This side arm ties a prosthetic knee's brake to the shin frame. Origin: knee axis at the leg's mid-plane; x forward, z up, y outward. The frame's side lies at y = 21, with M5 threads at (x, z) = (-8.5, -48) and (18, -48), and 4 mm dowels at (-13, -37) and (22, -36). A 40 x 52 x 7 bearing spans y = 13.5 to 20.5. The brake's turning housing reaches y = 20.5; its fixed part ends at y = 14.95, with a 10 mm pilot to 16.3, a central M5 thread and four 2 mm pins at (±10.6, ±10.6). An 8 mm lock pin slides through at (10.6, -32.6), and its 13 mm button stops at y = 24. A 6 mm silicone sleeve at (25.5, 0) grips a stud of the cover. From the top rearward, an 11 mm wide arm sweeps 120 degrees between radii of 23.6 and 30.4. A spiral spring's 1.2 mm tang, at 20.8 to 23.7 mm radius and 53 degrees up from forward, pulls with 2.7 N m. The arm carries 30.5 N m of braking and 3.8 kN from the bearing. 1,500 a year.

Bearing seat, brake pins and frame dowels must agree in position, so I mill them in one piece of aluminium 7075-T6. The plate is 5.5 mm thick and starts at y = 21. From it a hub of 39.97 mm reaches in to the brake: it slides into the bearing and is bonded there, with a 43 mm shoulder behind the ring. The four pins pass through the hub's web and take 30.5 N m / (4 × 15 mm) = 508 N each. Their holes are 2.1 mm, so retaining compound must fill the play for all four to share the load.

One dowel hole fits its pin closely and the other is 0.1 mm larger, so the pair places the arm without binding. The lock pin's guide is 8.1 mm.

The moving arm passes through a curved slot from 23 to 31 mm radius, and the 34 mm rim leaves 3 mm of metal outside it. A 1.6 mm slot, shaped to the spring's outer hook, holds its tang. A groove of 5 x 3 mm in the outer face leads down the leg; it serves the cables on the opposite arm, and stays empty here.

CAD program (FreeCAD, mm):

```python
"""Spring fork. Here y points inward, so the frame's side lies at y = -21."""

import math
import FreeCAD as App
import Part
from FreeCAD import Vector

FLEXION = 120
CLEAR = {2: 2.4, 3: 3.4, 4: 4.5, 5: 5.5, 6: 6.6, 8: 9}
SUNK_HEAD = 2.24  # ISO 10642, times the thread
LEAD_IN = 0.4
PIN_EASE = 0.1
DRUM_W = 41
CHAMBER = 18.9
CORE_PILOT = 10
CORE_PILOT_END = 16.3
CORE_SCREW = (5, 12)
CORE_SCREW_SUNK = 0.3
PLATE_T = 5.5
KEY_PINS = 4
KEY_PIN = (2, 12)
KEY_PIN_AT = 15
BEARING_D = 40
HUB_D = BEARING_D - 0.03
FORK_Y, FORK_T, RIM_R, RIM_END, FORK_FRONT_R = 21, 5.5, 34, 15, 30
FORK_LEG = [(-21.5, -25), (-17.5, -41), (-17.5, -56), (26, -56), (28.5, -6)]  # x, z
FORK_SCREWS = [(-8.5, -48), (18, -48)]
FORK_DOWELS = [(-13, -37), (22, -36)]
DOWEL = (4, 10)
HUB_BORE = 36
HUB_SHOULDER = 43
WEB_Y = 17.5
HUB_BOSS = 19
SPRING_FORK_EASES = (0, PIN_EASE)
LOCK_GUIDE = 8.1
ARM_SLOT = (23, 31)
KIDNEY_AT, KIDNEY_W, KIDNEY_DEPTH, KIDNEYS = 25.5, 5, 3, [(16, 16), (-45, 27)]  # start and sweep in degrees
CABLE_GROOVE = (0.5, 5, 3)  # x, width, depth
SPRING_R = 7.2
SPRING_TURNS = 6
SPRING_PITCH = 1.65
SPRING_Y = FORK_Y
SPRING_BEND = 3.4
SPRING_TANG = 3
SPRING_ANGLE = 62
TANG_SLOT = 1.6
LOCK_ANGLE = 18
LOCK_AT = 34.3
LOCK_D = 8
BUTTON_D = 13
BUTTON_Y = 24
STUDS = [(25.5, 0, FORK_Y + FORK_T), (2, -111, FORK_Y), (2, -177.5, FORK_Y)]
GRIP_D = 6
NEAR = Vector(0, -1, 0)
FAR = Vector(0, 1, 0)


def sin(degrees):
    return math.sin(math.radians(degrees))


def cos(degrees):
    return math.cos(math.radians(degrees))


def around(radius, count, start=0):
    return [(radius * cos(start + k * 360 / count), radius * sin(start + k * 360 / count)) for k in range(count)]


def turned(*profile):
    """The solid of a profile of (radius, z) about Z."""
    points = [Vector(r, 0, z) for r, z in profile]
    face = Part.Face(Part.makePolygon(points + points[:1]))
    return face.revolve(Vector(0, 0, 0), Vector(0, 0, 1), 360)


def placed(shape, place, out):
    """The shape moved to place, with its Z turned toward out."""
    placement = App.Placement(Vector(*place), App.Rotation(Vector(0, 0, 1), out))
    return shape.transformed(placement.toMatrix())


def drill(part, places, out, d, depth, sink=0):
    """Holes that open toward out; sink is the diameter of a 90 degree countersink."""
    mouth = [(sink / 2, 0), (d / 2, (d - sink) / 2)] if sink else [(d / 2, 0)]
    tool = turned((0, 0), *mouth, (d / 2, -depth), (0, -depth))
    for place in places:
        part = part.cut(placed(tool, place, out))
    return part


def on_side(spots, y):
    return [(x, y, z) for x, z in spots]


LOCK_X, LOCK_Z = LOCK_AT * sin(LOCK_ANGLE), -LOCK_AT * cos(LOCK_ANGLE)
PLATE_Y = CHAMBER / 2 + PLATE_T


def slab(curves, y, thickness):
    """The solid of an outline drawn in XZ, from -y outward."""
    face = Part.Face(Part.Wire([curve.toShape() for curve in curves]))
    return face.translated(NEAR * y).extrude(NEAR * thickness)


def polar(radius, angle):
    return Vector(radius * cos(angle), 0, radius * sin(angle))


def arc_band(radius, width, start, sweep):
    """The outline of a slot along an arc, with round ends."""
    end, middle, half = start + sweep, start + sweep / 2, width / 2
    inner, outer = radius - half, radius + half
    return [
        Part.Arc(polar(outer, start), polar(outer, middle), polar(outer, end)),
        Part.Arc(polar(outer, end), polar(radius, end) + polar(half, end + 90), polar(inner, end)),
        Part.Arc(polar(inner, end), polar(inner, middle), polar(inner, start)),
        Part.Arc(polar(inner, start), polar(radius, start) + polar(half, start - 90), polar(outer, start)),
    ]


def leaves(inside, outside, radius):
    """The point where a line leaves the circle about the axis."""
    along = (outside - inside).normalize()
    m = inside.dot(along)
    return inside + along * (math.sqrt(m * m - inside.dot(inside) + radius * radius) - m)


KEY_SPOTS = around(KEY_PIN_AT, KEY_PINS, 45)
FORK_FACE = FORK_Y + FORK_T
SPRING_RADII = [SPRING_R + k * SPRING_PITCH / 2 for k in range(2 * SPRING_TURNS)][::-1]  # half turns, from the outside in
HOOK_AT = SPRING_RADII[0] + SPRING_PITCH / 2 + SPRING_BEND  # the centre of the outer hook
SPRING_END, SPRING_BOSS_Y = HOOK_AT + SPRING_TANG, SPRING_Y - 0.5


def fork_outline():
    leg = [Vector(x, 0, z) for x, z in FORK_LEG]
    back = leaves(leg[0], leg[1], RIM_R)
    front = leaves(leg[4], leg[3], FORK_FRONT_R)
    top, corner = Vector(0, 0, RIM_R), Vector(RIM_END, 0, RIM_R)
    notch = Vector(RIM_END, 0, math.sqrt(FORK_FRONT_R**2 - RIM_END**2))
    return [
        Part.Arc(back, Vector(-RIM_R, 0, 0), top),
        Part.LineSegment(top, corner),
        Part.LineSegment(corner, notch),
        Part.Arc(notch, Vector(FORK_FRONT_R, 0, 0), front),
        Part.LineSegment(front, leg[3]),
        Part.LineSegment(leg[3], leg[2]),
        Part.LineSegment(leg[2], leg[1]),
        Part.LineSegment(leg[1], back),
    ]


def fork(shoulder_y, boss_y, eases):
    """The fork on the outer side of the leg; the shoulder behind its bearing stands at shoulder_y, the head of the core's screw at boss_y; eases: the play of its dowels."""
    part = slab(fork_outline(), FORK_Y, FORK_T)
    corners = []
    for edge in part.Edges:
        x, z = edge.CenterOfMass.x, edge.CenterOfMass.z
        if edge.BoundBox.YLength > FORK_T / 2 and (z < -20 or abs(x - RIM_END) < 0.1 and z < RIM_R - 1):
            corners.append(edge)
    part = part.makeFillet(3.2, corners)

    hub, shoulder = HUB_D / 2, HUB_SHOULDER / 2
    core = turned((0, PLATE_Y), (hub - 0.4, PLATE_Y), (hub, PLATE_Y + 0.4), (hub, shoulder_y), (shoulder, shoulder_y), (shoulder, FORK_Y), (0, FORK_Y))
    part = part.fuse(placed(core, (0, 0, 0), NEAR)).removeSplitter()
    boss, bore = HUB_BOSS / 2, HUB_BORE / 2
    hollow = turned((0, FORK_FACE), (0, boss_y), (boss, boss_y), (boss, WEB_Y), (bore, WEB_Y), (bore, FORK_FACE))
    part = part.cut(placed(hollow, (0, 0, 0), NEAR))

    # the arm's foot swings in this slot
    part = part.cut(slab(arc_band(sum(ARM_SLOT) / 2, ARM_SLOT[1] - ARM_SLOT[0], 78, FLEXION + 24), FORK_Y, FORK_T))
    for start, sweep in KIDNEYS:
        part = part.cut(slab(arc_band(KIDNEY_AT, KIDNEY_W, start, sweep), FORK_FACE - KIDNEY_DEPTH, KIDNEY_DEPTH))
    x, width, depth = CABLE_GROOVE
    part = part.cut(Part.makeBox(width, 2 * depth, 50, Vector(x - width / 2, -FORK_FACE - depth, 3 - HUB_BORE / 2 - 50)))

    part = drill(part, [(0, -PLATE_Y, 0)], FAR, CORE_PILOT, CORE_PILOT_END - PLATE_Y + 0.3, sink=CORE_PILOT + 2 * LEAD_IN)
    part = drill(part, [(0, -boss_y, 0)], NEAR, CLEAR[CORE_SCREW[0]], boss_y, sink=CORE_SCREW[0] * SUNK_HEAD + 2 * CORE_SCREW_SUNK)
    part = drill(part, on_side(KEY_SPOTS, -PLATE_Y), FAR, KEY_PIN[0] + PIN_EASE, WEB_Y - PLATE_Y, sink=KEY_PIN[0] + 2 * LEAD_IN)
    part = drill(part, [(LOCK_X, -FORK_Y, LOCK_Z)], FAR, LOCK_GUIDE, FORK_T, sink=LOCK_D + 2 * LEAD_IN)
    part = drill(part, [(LOCK_X, -FORK_FACE, LOCK_Z)], NEAR, BUTTON_D + 0.6, FORK_FACE - BUTTON_Y)
    part = drill(part, on_side(FORK_SCREWS, -FORK_FACE), NEAR, CLEAR[5], FORK_T, sink=5 * SUNK_HEAD)
    for ease, spot in zip(eases, on_side(FORK_DOWELS, -FORK_Y)):
        part = drill(part, [spot], FAR, DOWEL[0] + ease, FORK_T, sink=DOWEL[0] + 2 * LEAD_IN)
    return drill(part, on_side([STUDS[0][:2]], -FORK_FACE), NEAR, GRIP_D, FORK_T)


def hook_outline():
    """The slot around the spring's outer tang and hook, before its turn by SPRING_ANGLE."""
    half = TANG_SLOT / 2
    inner, outer = SPRING_BEND - half, SPRING_BEND + half
    centre, end = Vector(HOOK_AT, 0, 0), Vector(SPRING_END, 0, 0)
    return [
        Part.LineSegment(end + polar(outer, -90), centre + polar(outer, -90)),
        Part.Arc(centre + polar(outer, -90), centre + polar(outer, -135), centre + polar(outer, 180)),
        Part.Arc(centre + polar(outer, 180), centre + Vector(-SPRING_BEND, 0, half), centre + polar(inner, 180)),
        Part.Arc(centre + polar(inner, 180), centre + polar(inner, -135), centre + polar(inner, -90)),
        Part.LineSegment(centre + polar(inner, -90), end + polar(inner, -90)),
        Part.Arc(end + polar(inner, -90), end + Vector(half, 0, -SPRING_BEND), end + polar(outer, -90)),
    ]


part = fork(DRUM_W / 2, SPRING_BOSS_Y, SPRING_FORK_EASES)
# holds the spring's fixed hook and tang
hook = slab(hook_outline(), SPRING_Y, FORK_T).rotated(Vector(0, 0, 0), NEAR, SPRING_ANGLE)
part = part.cut(hook)

result = part.removeSplitter()
Part.show(result)
```
